- Needed: 1,000 a year, for a desktop robot used indoors.
- Job: the undriven side plate of the upper arm. It steadies the arm at the shoulder and holds the far end of the elbow axle. Datum: shoulder (0, 0), elbow (148, 0) mm.
- Shoulder: turns and slides on a 5.8 mm pin, through a flanged plain bush 8 mm outside.
- Elbow: an M3 screw clamps the axle to the plate and must be placed closely.
- Spacers with M3 threads join it to the driven plate at (39, 0) and (94, 0).
- A 4.5 mm air hose runs lengthwise on the inner face and must be tied down at x = 66.
- Room on the -y side: a rod's edge comes within 17.9 mm of the centre line at the shoulder. A 16 mm washer comes as close as (99, -22.4), in this plate's own plane.
- Load: about 22 N at the elbow, nearly all of it on this plate.

The washer decides the outline. Its edge comes within 22.4 - 8 = 14.4 mm of the centre line, so a parallel strip with the shoulder's 15 mm half width would hit it. The plate therefore tapers from a 15 mm radius at the shoulder to 10 mm at the elbow. At x = 99 it is about 11.7 mm to a side, which leaves 2.7 mm.

It is laser cut from 2 mm aluminium 5052, tumbled and anodised. The shoulder hole is cut small and reamed to 8 mm for the pressed bush, then masked so that the coating doesn't change the fit. The elbow hole is 3.2 mm, close on its screw, and the spacer holes are 3.4 mm.

Two slots of 4 x 2 mm sit either side of a 5 mm web at x = 66. A cable tie goes through them and round the hose, so no separate clip is needed.

The part in OpenSCAD (millimetres):

```openscad
// Far upper arm.

$fn = 96;

T = 2;  // sheet thickness
M3_HOLE = 3.4;
M3_PIVOT_HOLE = 3.2;  // close clearance at the elbow: it sets the arm's length
BUSH_D = 8;
UPPER_L = 148;

UPPER_ENDS = [15, 10];
UPPER_SPACERS = [39, 94];
UPPER_TIE = 66;
TIE_SLOT = [4, 2];
LEAD_D = 5;

big = UPPER_ENDS[0];
small = UPPER_ENDS[1];
tie_y = (LEAD_D + TIE_SLOT[1]) / 2;

module slot(size) {
    hull()
        for (side = [-1, 1])
            translate([side * (size[0] - size[1]) / 2, 0])
                circle(d = size[1]);
}

linear_extrude(T)
    difference() {
        hull() {
            circle(r = big);
            translate([UPPER_L, 0])
                circle(r = small);
        }

        circle(d = BUSH_D);

        translate([UPPER_L, 0])
            circle(d = M3_PIVOT_HOLE);

        for (x = UPPER_SPACERS)
            translate([x, 0])
                circle(d = M3_HOLE);

        for (y = [-tie_y, tie_y])
            translate([UPPER_TIE, y])
                slot(TIE_SLOT);
    }
```
